Driven end of a dredger's auger. Distances run outward along its axis from the auger's middle.
- Auger hub: bore 35.05 mm, 154 to 229 mm. An M10 bolt crosses it at 183 mm; the welded auger's width may be out by 2 mm either way.
- Two rubber lip seals for a 35 mm shaft, 233 to 249 mm, with sand close by.
- Ball bearing 30 × 62 × 16 mm, 250.5 to 266.5 mm, held outward by a 1.5 mm circlip.
- Chain wheel: bore 30 mm, 36 mm wide, middle at 287.5 mm, key 8 × 7 × 32 mm. The chain case's floor is at 308 mm.
- Load: 235 N·m and 4.4 kN of chain pull, at 100 r/min.
- Bearing, seals and shaft go in and come out together, from outside.
- 40 a year.

Everything slides on from the outer end, so the diameters only step down: 34.95 mm in the hub and under the seals, 30 mm from the bearing outward. Sand and lips would groove soft steel. I use 420 stainless and harden and grind the seals' land.

The cross bolt passes through a slot, not a hole. With 4 mm of float along the axis it takes up the auger's error in width and still drives.

The circlip's groove, 28.6 mm, is the thinnest round section: 4,400 × 21 / 2,297 = 40 MPa in bending and 51 MPa in shear. The keyseat is 4 mm deep and open at the end, so the key presses at 15.7 kN / (4 × 32) = 122 MPa.

An M10 thread in the outer end takes a screw to turn the stub to its bolt and to draw it out.

The model, in FreeCAD:

```python
"""Drive stub."""

import FreeCAD as App
import Part
from FreeCAD import Vector

G18, G14, G12, G34 = 9.728, 13.157, 20.955, 26.441  # ISO 228 pipe threads
GLAND_THREAD = 16  # M16 x 1.5
PITCH = {3: 0.5, 4: 0.7, 5: 0.8, 6: 1, 8: 1.25, 10: 1.5, 12: 1.75, GLAND_THREAD: 1.5, G18: 0.907, G14: 1.337, G12: 1.814, G34: 1.814}
CORE = {3: 2.5, 4: 3.3, 5: 4.2, 6: 5, 8: 6.8, 10: 8.5, 12: 10.2, GLAND_THREAD: 14.5, G18: 8.8, G14: 11.8, G12: 19, G34: 24.5}
TIGHT = 0.02
TIGHT_BALL = 0.015
PLAY = 0.05
CIRCLIP_T, CIRCLIP_GROOVE = 1.5, 1.85  # DIN 471
ARM_Y = 267
CASE_INSET = 35  # the plate that carries this end's bearing stands in, so that the chain case keeps within the dredger's width
SHOVEL_HALF = ARM_Y - CASE_INSET / 2
SIDE_T = 10
STUB_D, STUB_SEAT, STUB_IN, CROSS_BOLT_Y, CROSS_BOLT_HOLE, CROSS_BOLT_FLOAT = 35, 30, 157, 183, 10.2, 4
BOSS_FLANGE = 8
BOSS_SPOT = 1
BOSS_SEAT = SHOVEL_HALF + SIDE_T - BOSS_SPOT
CHAIN_OUT = 28
CHAIN_WHEEL_L = 36
KEY_W, KEY_H, KEY_L, KEY_SUNK = 8, 7, 32, 4  # DIN 6885
SIDE_OUT = SHOVEL_HALF + SIDE_T


def profile(*points):
    """Half the section of a round piece, through points (diameter, z), or (diameter, z, c) where the corner has a chamfer."""
    p, out = [Vector(q[0] / 2, 0, q[1]) for q in points], []
    for k, q in enumerate(points):
        if len(q) > 2:
            out += [p[k] + (n - p[k]).normalize() * q[2] for n in (p[k - 1], p[(k + 1) % len(p)])]
        else:
            out.append(p[k])
    return Part.Face(Part.makePolygon(out + out[:1]))


def bore(top, *steps):
    """A round hole down from the height top, through points (diameter, depth)."""
    points = [(0, top)] + [(d, top - z) for d, z in steps]
    if steps[-1][0]:
        points.append((0, top - steps[-1][1]))
    return profile(*points).revolve(Vector(0, 0, 0), Vector(0, 0, 1), 360)


def tapped(top, d, depth, drilled=None):
    """A blind thread; its core is drilled three pitches deeper, or to the depth given."""
    drilled = drilled or depth + round(3 * PITCH[d])
    return bore(top, (d, 0), (d, depth), (CORE[d], depth), (CORE[d], drilled), (0, drilled + 0.3 * CORE[d]))


def slot(x, z, length, width):
    """The face of a slot along the shaft, square to X, with its middle at height z."""
    r = width / 2
    low, high = z - length / 2 + r, z + length / 2 - r
    a, b, c, d = Vector(x, -r, low), Vector(x, -r, high), Vector(x, r, high), Vector(x, r, low)
    edges = [
        Part.LineSegment(a, b).toShape(),
        Part.Arc(b, Vector(x, 0, high + r), c).toShape(),
        Part.LineSegment(c, d).toShape(),
        Part.Arc(d, Vector(x, 0, low - r), a).toShape(),
    ]
    return Part.Face(Part.Wire(edges))


BEARING_OUT, CHAIN_Y = BOSS_SEAT + BOSS_FLANGE, SIDE_OUT + CHAIN_OUT
STUB_ENDS, STUB_GROOVE, STUB_KEY_Y = (CHAIN_Y + CHAIN_WHEEL_L / 2, BEARING_OUT + 4.5), 28.6, CHAIN_Y + (CHAIN_WHEEL_L - KEY_L) / 2
STUB_KEYSEAT = (STUB_KEY_Y, KEY_L + KEY_W)  # middle and length; it is open at the stub's end


def stub_shaft(end, stock):
    """Bearing and housing go on at the bench, and all slides into the auger together; a screw in the end turns it to its cross bolt and draws it again.
    The seals run on a land that is induction-hardened to 52 HRC, and ground in one holding with the bearing's seat."""
    land, seat, slip, clip = STUB_D - PLAY + 2 * stock, STUB_SEAT + TIGHT_BALL + 2 * stock, STUB_SEAT - TIGHT, BEARING_OUT + CIRCLIP_T
    section = profile((0, STUB_IN), (land, STUB_IN, 1.5 + stock), (land, BEARING_OUT - 16, 0.8 + stock), (seat, BEARING_OUT - 16), (seat, clip - CIRCLIP_GROOVE),
                      (STUB_GROOVE, clip - CIRCLIP_GROOVE), (STUB_GROOVE, clip), (slip, clip), (slip, end, 0.5), (0, end))
    shaft = section.revolve(Vector(0, 0, 0), Vector(0, 0, 1), 360)
    return shaft.cut(tapped(end, 10, 16))


def keyseat(at, d):
    """The outline of a keyseat on the side of a shaft."""
    return slot(d / 2 - KEY_SUNK, at[0], at[1], KEY_W)


stock = 0

stub = stub_shaft(STUB_ENDS[0], stock)
# a slot, which takes up the weldment's scatter in width
cross_bolt = slot(-STUB_D, CROSS_BOLT_Y, CROSS_BOLT_FLOAT + CROSS_BOLT_HOLE, CROSS_BOLT_HOLE)
stub = stub.cut(cross_bolt.extrude(Vector(2 * STUB_D, 0, 0)))
stub = stub.cut(keyseat(STUB_KEYSEAT, STUB_SEAT).extrude(Vector(KEY_H, 0, 0)))

result = stub
Part.show(result)
```
